On a soft training glove, an air bellows runs along the back of each digit and must be held down at its necks. Your part goes over one neck from above and locks to a foot that is already sewn on the cloth, without tools.

All depths count from the bellows' axis. The neck is 12 mm across and 8 mm long, between folds of 18 mm. The foot's sole is 12 mm wide, with its underside on soft cloth at 12 mm. Two wings make it 13.8 mm across; they are 1.2 mm thick, with their undersides at 9.8 mm. In the middle of each wing is a notch 2.2 mm long and 0.9 mm deep.

A bent bellows under pressure lifts the part with up to 10 N. The next digit's axis is 21.5 mm away. One sits on each of five digits, so 100,000 a year. The visible top should have a ribbed surface.

The clip is a stiff arch in polypropylene, which bends enough for its legs to spread over the wings and spring back.

It is 7.6 mm long, so it fits between the folds, and 18.8 mm across, which leaves 2.7 mm to a like clip on the next digit. The seat is 12.2 mm, so it holds the neck without squeezing it.

Bevelled toes ride over the wings and hook 0.8 mm under them. The bearing area is about 2 × 0.8 × 5.4 = 8.6 mm², so 10 N gives 1.2 N/mm². Between the grooves a 2 mm web stays in each leg. It drops into the wing's notch and stops the clip sliding along the digit.

Injection moulding parts it across the middle. Seat and grooves widen by 1° toward both ends and draw freely. Three grooves over the top, 0.6 mm wide and deep, leave four ribs; they need a slide from above.

The part in CadQuery (millimetres):

```python
"""Ribbed clip."""

import math

import cadquery as cq

NECK_R = 6
CLIP_R = 9.4
CLIP_W = 7.6
TOE_DEPTH = 12.4
CLIP_DRAFT = 1
RIBS, RIB_PITCH = 4, 1.8
WING_W, WING_T, WING_DEPTH, KEY_W, SNAP_PLAY = 13.8, 1.2, 9.8, 2, 0.1  # a clip's toes hook 0.8 under the wings of its foot
TOE_LAND = 0.8


def drafted(length):
    """How far a drafted side moves over that length."""
    return length * math.tan(math.radians(CLIP_DRAFT))


def arch(x, radius, leg):
    """A section at x: a round top about the bellows' axis, and sides down through the points of a leg."""
    return (
        cq.Workplane("YZ", origin=(x, 0, 0))
        .moveTo(-radius, 0)
        .threePointArc((0, radius), (radius, 0))
        .polyline([*leg, *((-y, z) for y, z in leg[::-1])], includeCurrent=True)
        .close()
        .val()
    )


def clip_section(x):
    radius = CLIP_R - drafted(x)
    return arch(x, radius, [(radius, -TOE_DEPTH + drafted(x))])


def room_section(x):
    """The seat at x, and the way down between bevelled toes."""
    gap, toe = NECK_R + SNAP_PLAY, WING_W / 2 + SNAP_PLAY + 0.2
    land = WING_DEPTH + SNAP_PLAY + TOE_LAND
    grow = drafted(x)
    rise = grow * math.tan(math.atan2(toe - gap, TOE_DEPTH - land) / 2)  # the bevel moves square to itself
    leg = [(gap + grow, -land + rise), (toe + grow, -TOE_DEPTH + rise), (toe + grow, -TOE_DEPTH - 1 - grow)]
    return arch(x, gap + grow, leg)


def clip_room():
    """The room in one half of a clip, from its parting: a seat, a way down between bevelled toes, and grooves for the foot's wings."""
    width, height = WING_W + 2 * SNAP_PLAY, WING_T + 2 * SNAP_PLAY
    grow = 2 * drafted(CLIP_W)
    # the web that stays between the grooves keys the clip to its foot
    wings = (
        cq.Workplane("YZ", origin=(KEY_W / 2, 0, WING_T / 2 - WING_DEPTH))
        .rect(width, height)
        .workplane(offset=CLIP_W)
        .rect(width + grow, height + grow)
        .loft(ruled=True)
    )
    hollow = cq.Solid.makeLoft([room_section(0), room_section(CLIP_W)], True)
    return cq.Workplane(obj=hollow).union(wings)


def make_clip():
    """A stiff arch that goes over a neck of the bellows and snaps on a foot, with 18 N."""
    half = cq.Solid.makeLoft([clip_section(0), clip_section(CLIP_W / 2)], True)
    return (
        cq.Workplane(obj=half)
        .faces(">X")
        .edges("not <Z")
        .chamfer(0.4)
        .cut(clip_room())
        .mirror("YZ", union=True)
    )


clip = make_clip()
groove = (
    cq.Workplane("YZ", origin=(-RIB_PITCH * (RIBS - 2) / 2 - 0.3, 0, 0))
    .moveTo(-CLIP_R - 1, 0)
    .threePointArc((0, CLIP_R + 1), (CLIP_R + 1, 0))
    .lineTo(CLIP_R - 0.6, 0)
    .threePointArc((0, CLIP_R - 0.6), (-CLIP_R + 0.6, 0))
    .close()
    .extrude(0.6)
)
for k in range(RIBS - 1):
    clip = clip.cut(groove.translate((k * RIB_PITCH, 0, 0)))

result = clip
```
